- Purpose: keep a motor's front bearing from moving forward out of its seat.
- Datum: the motor's mounting face. The bearing's outer ring, 42 mm across, has its front face 3 mm behind it. The ring may be up to 0.12 mm narrow. Touch it only outside 36 mm diameter.
- The bracket has a 67 mm recess, open to the front, with its floor 0.5 mm behind the datum. The 42 mm bearing bore runs on from there.
- Three M3 threads in that floor, at radius 29 mm, 120° apart, 8.2 mm deep.
- A 20 mm shaft turns in the middle. A circlip on it, 27 mm across, fills 1.8 to 3 mm behind the datum.
- Nothing may pass the pilot's rim, 3 mm in front of the datum.
- Load: 207 N forward.
- 50,000 a year, visible on the finished motor.

Only the outer ring may be touched, so the part is a disc with a ring-shaped nose. The nose is 41.9 mm outside and about 37 mm inside, and enters the bearing bore by 2.5 mm.

The disc must press on the bearing and not on the recess. Its back therefore stands 0.15 mm off the recess floor, more than the 0.12 mm by which a bearing may be narrow, so that a narrow one is clamped too.

The disc is 3 mm thick at the screws, which are countersunk to stay behind the pilot's rim. The middle is dished. The central hole clears the shaft by about 0.7 mm all round, and the back clears the circlip by almost 1 mm. It is die-cast in A380, with only nose and seat turned, and painted black. 207 N over three M3 screws is 69 N each.

CAD program (FreeCAD, mm):

```python
"""Bearing retainer. The black disc inside the pilot; its nose clamps the outer ring of the front bearing.

z = 0 is the turned back of the disc, 0.35 behind the motor's mounting face; z points back into the motor.
"""

import math
import FreeCAD as App
import Part
from FreeCAD import Vector

SIDE = 80
STOCK = 0.5  # on cast faces that are machined
CAST_R = 0.8  # inside corners of die castings
CLEAR = {2: 2.4, 3: 3.4, 4: 4.5}
FRONT_BEARING = (20, 42, 12)  # 6004 C3
FRONT_BEARING_Z = 3
RECESS_D = 67
RECESS_Z = 0.5
SHOULDER_D = 37
RETAINER_SCREW_R = 29
RETAINER_T = 3
RETAINER_Z = RECESS_Z - 0.15  # it stands off the recess, so that its nose takes up the tolerance of the bearing's width


def polar(r, degrees):
    return r * math.cos(math.radians(degrees)), r * math.sin(math.radians(degrees))


def turned(section):
    """A section as a solid of revolution about z; a third number rounds that corner."""
    points = [Vector(corner[0], 0, corner[1]) for corner in section]
    face = Part.Face(Part.makePolygon(points + points[:1]))
    body = face.revolve(Vector(0, 0, 0), Vector(0, 0, 1), 360)
    for r, z, radius in (corner for corner in section if len(corner) == 3):
        edges = [e for e in body.Edges if isinstance(e.Curve, Part.Circle)
                 and abs(e.Curve.Radius - r) < 1e-4 and abs(e.Curve.Center.z - z) < 1e-4]
        body = body.makeFillet(radius, edges)
    return body


RETAINER_SCREWS = [polar(RETAINER_SCREW_R, a) for a in (90, 210, 330)]
RETAINER_R = RECESS_D / 2 - 0.15
RETAINER_NOSE = FRONT_BEARING_Z - RETAINER_Z
RETAINER_NOSE_R = FRONT_BEARING[1] / 2 - 0.05
RETAINER_CUT = [(RETAINER_NOSE_R, 0), (RETAINER_NOSE_R, RETAINER_NOSE - 0.3), (RETAINER_NOSE_R - 0.3, RETAINER_NOSE), (SHOULDER_D / 2 - 1, RETAINER_NOSE)]
COUNTERSINK = 6.8  # ISO 10642 M3


def retainer_casting():
    dish = 1.5 - RETAINER_T
    return turned([(10.9, dish), (21, dish), (24.5, -RETAINER_T), (RETAINER_R - 0.15, -RETAINER_T), (RETAINER_R, STOCK), (RETAINER_NOSE_R + 0.55, STOCK, CAST_R),
                   (RETAINER_NOSE_R + 0.4, RETAINER_NOSE + STOCK), (SHOULDER_D / 2, RETAINER_NOSE + STOCK), (SHOULDER_D / 2 - 0.3, STOCK, CAST_R), (10.7, STOCK)])


retainer = retainer_casting()
retainer = retainer.cut(turned([(SIDE, 5), (SIDE, 0), *RETAINER_CUT, (RETAINER_CUT[-1][0], 5)]))
for x, y in RETAINER_SCREWS:
    head = Vector(x, y, -RETAINER_T)
    retainer = retainer.cut(Part.makeCone(COUNTERSINK / 2, CLEAR[3] / 2, (COUNTERSINK - CLEAR[3]) / 2, head))
    retainer = retainer.cut(Part.makeCylinder(CLEAR[3] / 2, RETAINER_T + 1, head))

result = retainer
Part.show(result)
```
